The thick first segment of a robot thumb presses on tool handles with its underside, with some 90 N when it alone bears the grip, and needs a surface that holds them. The segment is a smooth aluminium body, 28 mm wide with well rounded edges; from its base joint, x runs to the tip and z to the back, and the underside lies at about z = −20. A recess 0.6 mm deep goes round the underside and up both flanks to z = −8. Its front edge is at x = 42, and its rear edge slopes from x = 17 at the top to about x = 14 below. Its upper corners are rounded, with a radius of 5 mm at the rear and 4 mm at the front. The body is split lengthwise down its middle, and the seam crosses the recess. This part fills that recess; 200 a year, used in a dry room.

A seam under the grip would catch on a handle, so one pad runs right across it, round the underside and up both flanks. That makes it a curved trough, which is moulded in NBR to the body's own shape. Sheet would spring away from the flanks.

It is 1.2 mm thick: half fills the recess, half stands proud. Eleven grooves run across the thumb, 0.7 mm wide, 2 mm apart and 0.35 mm deep. They stop short of the pad's upper edges, so a plain border remains there for the bond.

The outline is 0.2 mm smaller than the recess on every side, which takes up the spread between the two halves of the body. Opening the thumb means peeling this pad off first; I accept that for an unbroken gripping face.

CAD program (FreeCAD, mm):

```python
"""Thumb pad."""

import math
import FreeCAD as App
import Part
from FreeCAD import Vector

PAD_SINK = 0.6
THUMB_ROWS = [(-9, -10, 10, -10.5, 10.5, 3.4, 0), (2, -12, 10, -11, 11, 3.4, 0), (13, -18.5, 11.5, -13, 13, 3.8, 0), (28, -20, 12.5, -14, 14, 4, 0), (44, -19.5, 13, -14, 14, 4, 0), (59, -18, 13, -13.5, 13.5, 4, 0)]
THUMB_PAD = [(13, -24), (17, -8, 5), (42, -8, 4), (42, -24)]


def spline(points, start, end):
    """A smooth cubic edge through the points at parameters 0, 1, 2 and so on, with these end tangents."""
    last = len(points) - 1
    c, d = [0], [start]
    for k in range(1, last):
        c.append(1 / (4 - c[-1]))
        d.append(((points[k + 1] - points[k - 1]) * 3 - d[-1]) * c[-1])
    ways = [end]
    for k in reversed(range(last)):
        ways = [d[k] - ways[0] * c[k], *ways]
    after = [p + w * (1 / 3) for p, w in zip(points, ways)]
    before = [p - w * (1 / 3) for p, w in zip(points, ways)]
    poles = [points[0], after[0], *(after[k] * 2 - before[k + 1] for k in range(1, last)), before[-1], points[-1]]
    curve = Part.BSplineCurve()
    curve.buildFromPolesMultsKnots(poles, [4] + [1] * (last - 1) + [4], [float(k) for k in range(last + 1)], False, 3)
    return curve.toShape()


def cross_section(x, y0, y1, z0, z1, n, mid):
    """The outline across X at x: y0 to y1 wide at height mid, z0 to z1 high. n: 2 an ellipse, 3 full, 6 nearly square. Its y lies along Z and its z along -Y."""
    y, half, edges = (y0 + y1) / 2, (y1 - y0) / 2, []
    for high in (z1 - mid, z0 - mid):
        turns = [k * math.pi / 400 for k in range(401)]
        rise = [abs(math.sin(t)) ** (2 / n) if 0 < k < 400 else 0 for k, t in enumerate(turns)]
        fine = [Vector(x, -(mid + high * r), y + half * math.copysign(abs(math.cos(t)) ** (2 / n), math.cos(t))) for t, r in zip(turns, rise)]
        run = [0]
        for a, b in zip(fine, fine[1:]):
            run.append(run[-1] + (b - a).Length)
        points, i = [fine[0]], 0
        for k in range(1, 12):
            s = run[-1] * k / 12
            while run[i + 1] <= s:
                i += 1
            points.append(fine[i] + (fine[i + 1] - fine[i]) * ((s - run[i]) / (run[i + 1] - run[i])))
        points.append(fine[-1])
        way = Vector(0, -math.copysign(run[-1] / 12, high), 0)
        edges.append(spline(points if high > 0 else points[::-1], way, way * -1))
    return Part.Wire(edges)


def rounded(s, depth):
    """Rows that close the end s over depth: a barrel about "z", which narrows at its tip, for draft."""
    x, y0, y1, z0, z1, n, mid = s
    y, out = (y0 + y1) / 2, []
    for f in (0.12, 0.2, 0.3, 0.4, 0.5, 0.6, 0.7, 0.8, 0.87, 0.93, 0.97, 0.99, 1):
        fy, fz = f, 1 - (1 - f) ** 4 * 1.3
        out.append((x + depth * (1 - math.sqrt(1 - f * f)), y + (y0 - y) * fy, y + (y1 - y) * fy, mid + (z0 - mid) * fz, mid + (z1 - mid) * fz, n, mid))
    return out


def even(rows):
    """Rows at even steps, on curves that pass through the given ones and never overshoot them: a loft through uneven sections bulges."""
    steps = [math.hypot(b[0] - a[0], max(abs(v - u) for u, v in zip(a[1:5], b[1:5]))) for a, b in zip(rows, rows[1:])]
    rates = [[(v - u) / h for u, v in zip(a, b)] for a, b, h in zip(rows, rows[1:], steps)]
    slopes = [rates[0], *([2 * p * q / (p + q) if p * q > 0 else 0 for p, q in zip(a, b)] for a, b in zip(rates, rates[1:])), rates[-1]]
    out, count = [], min(max(round(sum(steps) / 15), 20), 40)
    for i in range(count):
        s, k = i * sum(steps) / (count - 1), 0
        while k < len(steps) - 1 and s > steps[k]:
            s, k = s - steps[k], k + 1
        t, h = s / steps[k], steps[k]
        out.append([(1 + 2 * t) * (1 - t) ** 2 * a + t * (1 - t) ** 2 * h * p + t * t * (3 - 2 * t) * b + t * t * (t - 1) * h * q for a, b, p, q in zip(rows[k], rows[k + 1], slopes[k], slopes[k + 1])])
    return out


def laid(rows, wall, depth, past):
    def slope(k, i):
        a, b = rows[max(k - 1, 0)], rows[min(k + 1, len(rows) - 1)]
        return (b[i] - a[i]) / (b[0] - a[0])

    moved = [(r[0], *(r[i] + wall * math.hypot(1, slope(k, i)) * (1 if i % 2 else -1) for i in range(1, 5)), *r[5:]) for k, r in enumerate(rows)]
    first = (moved[0][0] + wall, *moved[0][1:])
    last = (moved[-1][0] + past, *moved[-1][1:])
    return even(rounded(first, max(depth - wall, 1)) + moved[1:-1] + [last])


def body(rows, wall, depth, past=1.0):
    """A smooth solid along X through rows (x, y0, y1, z0, z1, n, mid), moved in by wall.
    Its start is closed round over depth; its end is cut square and runs past the last row."""
    return Part.makeLoft([cross_section(*r) for r in laid(rows, wall, depth, past)], True, False, False, 8)


def outline(corners):
    """A face across Y through the corners (x, z) or (x, z, radius)."""
    runs, edges = [], []
    for before, here, after in zip([corners[-1], *corners], corners, [*corners[1:], corners[0]]):
        p = Vector(here[0], 0, here[1])
        if len(here) < 3:
            runs.append([p])
            continue
        a = (Vector(before[0], 0, before[1]) - p).normalize()
        b = (Vector(after[0], 0, after[1]) - p).normalize()
        half = a.getAngle(b) / 2
        runs.append([p + a * (here[2] / math.tan(half)), p + (a + b).normalize() * (here[2] / math.sin(half) - here[2]), p + b * (here[2] / math.tan(half))])
    for run, following in zip(runs, [*runs[1:], runs[0]]):
        if len(run) == 3:
            edges.append(Part.Arc(*run).toShape())
        edges.append(Part.LineSegment(run[-1], following[0]).toShape())
    return Part.Face(Part.Wire(edges))


def ribbed(blank, floor, grooves):
    """Grooves in a pad, down to the surface of floor."""
    return blank.cut([groove.cut(floor) for groove in grooves])


def thumb_body(inset):
    return body(THUMB_ROWS, inset, 9)


def thumb_pad_form():
    face = outline(THUMB_PAD).makeOffset2D(-0.2)
    zone = face.translated(Vector(0, -20, 0)).extrude(Vector(0, 40, 0))
    grooves = [Part.makeBox(0.7, 40, 14, Vector(x, -20, -24)) for x in range(19, 40, 2)]
    return ribbed(zone.common(thumb_body(-0.6)), thumb_body(-0.25), grooves), thumb_body(PAD_SINK)


outside, seat = thumb_pad_form()
rubber = outside.cut(seat).removeSplitter()

result = rubber
Part.show(result)
```
